In front of a loader's ram, a low steel box open at the top stiffens the ram's foot, and this part closes it against wood dust. Taking the ram's axis as datum, the box is 177.8 mm wide, lies from 63.5 to 190.5 mm forward, and has 3 mm walls with 6 mm outside corners; the ram's face is at 63.5. Nine 5 mm sensor leads must go down through the closed top, from 132 to 150 mm forward and within 45 mm either side of centre, and two more leads rest on it. Nothing else loads it. One goes on each ram, 40 a year.

It only shuts a box and supports a few leads, so 3.04 mm sheet is ample. It is S235 like the box, laser-cut and welded on, then painted with the ram.

The outline is 174.8 x 124 mm, which ends in the middle of the box's 3 mm walls. Half the wall supports the lid, and the other half makes a step for a small fillet weld that doesn't stand out beyond the sides. It also leaves 1.5 mm to the ram's face. The corners have a 4.5 mm radius, to follow the box's at that line.

One slot of 100 x 26 mm, 141 mm forward of the axis, passes all nine leads with room for their bends. Its round ends and a single opening are easier on the leads, and on whoever threads them, than nine holes. The slot stays open, so some dust can still fall through.

The part in CadQuery (millimetres):

```python
"""Shoe lid."""

import cadquery as cq

T2 = 1.9
T3 = 3.04
T13 = 12.7
T16 = 15.88
TUBE_WALL, TUBE_R = 3, 6  # light box sections
GRIND = 0.5
SEAT_T = T13 - GRIND
BEAM_D = 254
BEAM_FRONT = -BEAM_D / 2
RAIL_30 = dict(w=28, h=26, waist=20.5, pitch=80, screw=8, bore=14, sink=12, high=45, gap=6, wide=60, long=97.4, steel=70, holes=40, deep=10)
RAIL_25 = dict(w=23, h=22, waist=16.6, pitch=60, screw=6, bore=11, sink=9, high=40, gap=5.5, wide=48, long=84, steel=58, holes=35, deep=8)
BLOCK_PAD_T = 25
PLATE_BACK = BEAM_FRONT - SEAT_T - RAIL_30["high"] - BLOCK_PAD_T
PLATE_FRONT = PLATE_BACK - T16
SADDLE_SEAT = 12
RAM_W = 127
SADDLE_BACK = PLATE_FRONT + GRIND
RAM_BACK = SADDLE_BACK - SADDLE_SEAT - RAIL_25["high"] - SEAT_T
RAM_Y = RAM_BACK - RAM_W / 2
SHOE_W = 177.8
SHOE_D = 127
SHOE_Y = -(RAM_W + SHOE_D) / 2
SPACER_L = 38
GUARD_FRONT = RAM_Y - RAM_W / 2 - SPACER_L - T2
HEAD_BOX_SIZE = (140, 130, 75)
HEAD_GLAND_Y = GUARD_FRONT - RAM_Y - HEAD_BOX_SIZE[2] / 2
LEAD_SLOT = (100, 26)


def lead_slot(depth):
    """The way down for the head's leads, as a solid to cut away."""
    return cq.Workplane("XY").center(0, HEAD_GLAND_Y).slot2D(*LEAD_SLOT).extrude(depth)


lid = (
    cq.Workplane("XY")
    .center(0, SHOE_Y)
    .rect(SHOE_W - TUBE_WALL, SHOE_D - TUBE_WALL)
    .extrude(T3)
    .edges("|Z")
    .fillet(TUBE_R - TUBE_WALL / 2)
    .cut(lead_slot(T3))
)

result = lid
```
